- Upper shell of a drone's hand-held remote; 3,000 a year, used outdoors, sometimes dropped.
- Datum: middle of the seam with the lower shell; y away from the user, z up. Half outline at the seam: (43, -52), (57, -39), (57, 40), (42, 52), corners 9.
- Screws from below, 2.9 tapping: (±36, -38), (±13, 43).
- Two stick units at (±35, 24) with 28.8 collars that show on top. Ears 6 below the top's inside; 2.2 screws at (±48, 11) and (±22, 37).
- Keys: 11 x 9 at (±17, -9), 6 x 6 at (0, 5).
- Circuit board, top face at z 10.6; 2.2 screws at (±26, -17).
- Display, 66 x 16, in the near wall, and grips, 62 x 16, in the sides, all centred on the seam. Display screws, M2, at x ±37, z 6.
- Antenna bush, 6.35, in the far wall at x -39, z 8.
- Height up to 22.

Nearly everything in the remote hangs from this shell, so it is built upside down and the lower shell just closes it. I mould it in PC-ABS, which survives drops, with 1.6 mm walls and 1.5 degrees of draft. It is 19 mm high, with a 5 mm bevel for the hands.

Bosses of three lengths come down from the top, to the seam, the board and the sticks' ears, so the board, the sticks and the lower shell are screwed up from below and no screw shows on top. Their roots are rounded 0.4 mm against cracking.

The stick openings are 29 mm, 0.1 mm a side round the collars. The key openings have 0.25 mm a side, so the keys don't bind.

The display and grips cross the seam, so this shell has the upper half of each opening, with edges leaning 3.1 degrees where the mould shuts. The antenna's and the display's screw holes lie across the mould's pull. They are drilled in a jig, which saves slides in the mould. A 4 mm vent opens in the top.

The part in build123d (millimetres):

```python
"""Remote top. z = 0 is the underside of the closed remote, 15 below the seam."""

import math
from build123d import *

Y = Vector(0, 1, 0)
Z = Vector(0, 0, 1)
CUT = Mode.SUBTRACT
SIDES = (1, -1)
TAPPING_PILOT = 2.4
WALL = 1.6
CORNER_R, ROOT_R = 0.8, 0.4  # inside corners of the mouldings, and the roots of their bosses
SHUT_OFF = math.tan(math.radians(3.5))  # the lean of an opening's edge, where a mould's halves shut on each other; the play added at its top leaves 3.1 degrees
BOARD_T = 1.6
REMOTE_PLAN, REMOTE_H, REMOTE_SEAM = [(43, -52), (57, -39), (57, 40), (42, 52)], 34, 15
STICK_X, STICK_Y, WELL_D, STICK_EAR, STICK_EAR_Z = 35, 24, 29, 13, 6
STICK_SCREWS = [(s * (STICK_X + x), STICK_Y + y) for s in SIDES for x, y in ((STICK_EAR, -STICK_EAR), (-STICK_EAR, STICK_EAR))]
REMOTE_SCREWS = [(36, -38), (-36, -38), (13, 43), (-13, 43)]
KEYS = [(-17, -9, 11, 9), (0, 5, 6, 6), (17, -9, 11, 9)]
REMOTE_BOARD_Z = 24
REMOTE_BOARD_SCREWS = [(s * 26, -17) for s in SIDES]
DISPLAY = (66, 16)
GRIP = (62, 16)
WHIP_X = -39
REMOTE_VENT, REMOTE_VENT_D = (-39, 42), 4


def both(half):
    """A closed outline from its right half, given from the front to the back."""
    return list(half) + [(-x, y) for x, y in reversed(half)]


def outline(points, r=0.0, plane=Plane.XY):
    shape = Face(Wire.make_polygon([(*p, 0) for p in points]))
    if shape.normal_at().Z < 0:
        shape = Face(Wire.make_polygon([(*p, 0) for p in reversed(points)]))
    return plane * (shape.fillet_2d(r, shape.vertices()) if r else shape)


def pad(w, h, r=0.0, at=(0, 0), plane=Plane.XY):
    """A rectangle with round corners."""
    return outline([(at[0] + a * w / 2, at[1] + b * h / 2) for a, b in ((-1, -1), (1, -1), (1, 1), (-1, 1))], r, plane)


def inset(points, by):
    """The outline (anticlockwise) with each side moved inward."""
    moved = []
    for before, at, after in zip(points[-1:] + points[:-1], points, points[1:] + points[:1]):
        n, m = (Z.cross((Vector(b) - Vector(a)).normalized()) for a, b in ((before, at), (at, after)))
        moved.append(tuple(Vector(at) + (n + m) * (by / (1 + n.dot(m))))[:2])
    return moved


def level(z):
    return Plane.XY.offset(z)


def front(y):
    """The plane at y, seen from the user: x to the right, z up, normal -y."""
    return Plane.XZ.offset(-y)


def rod(at, way, d, length, draft=0.0):
    """A round boss, pin or hole from a point along a direction, narrowing by its draft."""
    plane, end = Plane(origin=at, z_dir=way), d / 2 - length * math.tan(math.radians(draft))
    return Solid.make_cone(d / 2, end, length, plane) if draft else Solid.make_cylinder(d / 2, length, plane)


def root_round(at, way, d):
    """The round at the root of a boss of diameter d, which rises from a floor along way."""
    r, bulge = d / 2 - 0.02, ROOT_R * (1 - math.sqrt(0.5))
    with BuildPart() as collar:
        with BuildSketch(Plane.XZ):
            with BuildLine():
                ThreePointArc((r + ROOT_R, 0), (r + bulge, bulge), (r, ROOT_R))
                Polyline((r, ROOT_R), (0, ROOT_R), (0, -ROOT_R), (r + ROOT_R, -ROOT_R), (r + ROOT_R, 0))
            make_face()
        revolve(axis=Axis.Z)
    return aimed(at, way) * collar.part


def bevel_edges(part, end):
    """The two rings of edges round the bevel at a drafted box's top (end -1) or bottom (end 0)."""
    levels = part.edges().filter_by(lambda edge: edge.bounding_box().size.Z < 0.01).group_by(Axis.Z, tol_digits=2)
    return levels[end] + levels[-2 if end else 1]


def aimed(at, way, x=None):
    """The place of a piece whose z points along way."""
    return Location(Plane(origin=at, z_dir=way, x_dir=x) if x else Plane(origin=at, z_dir=way))


def remote_skin(way, wall=0.0):
    """The upper (way 1) or the lower (way -1) shell; with a wall, the room inside."""
    face = outline(inset(both(REMOTE_PLAN), wall), 9 - wall, level(REMOTE_SEAM))
    tall = (REMOTE_H - REMOTE_SEAM if way > 0 else REMOTE_SEAM) - wall
    with BuildPart() as skin:
        extrude(face if way > 0 else -face, tall, taper=1.5)
        chamfer(skin.faces().sort_by(Axis.Z)[-1 if way > 0 else 0].edges(), (5 if way > 0 else 5.5) - 0.6 * wall)
        if wall:
            fillet(bevel_edges(skin.part, -1 if way > 0 else 0), CORNER_R)
    return skin.part


def remote_notches(more=0.0):
    """Openings for the display and the two grips, half in each shell."""
    def gap(size, plane):
        w, h = size[0] / 2 + more, size[1] / 2 + more
        return Solid.extrude(outline(both([(w + 0.05, REMOTE_SEAM - h - 0.1), (w + h * SHUT_OFF, REMOTE_SEAM), (w + 0.05, REMOTE_SEAM + h + 0.1)]), plane=plane), plane.z_dir * 30)
    return [gap(DISPLAY, front(REMOTE_PLAN[0][1] + 3))] + [Rot(Z=turn) * gap(GRIP, front(3 - REMOTE_PLAN[1][0])) for turn in (90, -90)]


def stick_wells():
    return [rod((s * STICK_X, STICK_Y, REMOTE_H + 1), -Z, WELL_D, 4) for s in SIDES]


def remote_top_casting():
    with BuildPart() as shell:
        add(remote_skin(1))
        add([remote_skin(1, WALL), *remote_notches(), *stick_wells(), rod((*REMOTE_VENT, REMOTE_H + 1), -Z, REMOTE_VENT_D, 6, 1)], mode=CUT)
        for x, y, w, h in KEYS:
            extrude(pad(w + 0.5, h + 0.5, 1.5, (x, y), level(REMOTE_H)), -WALL, mode=CUT)
        for points, z, d, pilot in ((REMOTE_SCREWS, REMOTE_SEAM, 6, TAPPING_PILOT), (REMOTE_BOARD_SCREWS, REMOTE_BOARD_Z + BOARD_T, 4.6, 1.8), (STICK_SCREWS, REMOTE_H - WALL - STICK_EAR_Z, 4.6, 1.8)):
            add([rod((x, y, z), Z, d, REMOTE_H - 1 - z, -0.6) for x, y in points])
            add([root_round((x, y, REMOTE_H - WALL), -Z, d + (REMOTE_H - WALL - z) / 50) for x, y in points])
            add([rod((x, y, z), Z, pilot + 0.05, REMOTE_H - 1.6 - z, 0.5) for x, y in points], mode=CUT)
    return shell.part


with BuildPart() as shell:
    add(remote_top_casting())
    add(rod((WHIP_X, REMOTE_PLAN[3][1] - 3, REMOTE_SEAM + 8), Y, 6.4, 5), mode=CUT)
    add([rod((s * (DISPLAY[0] / 2 + 4), REMOTE_PLAN[0][1] - 1, REMOTE_SEAM + 6), Y, 2.4, 4) for s in SIDES], mode=CUT)

result = shell.part
```
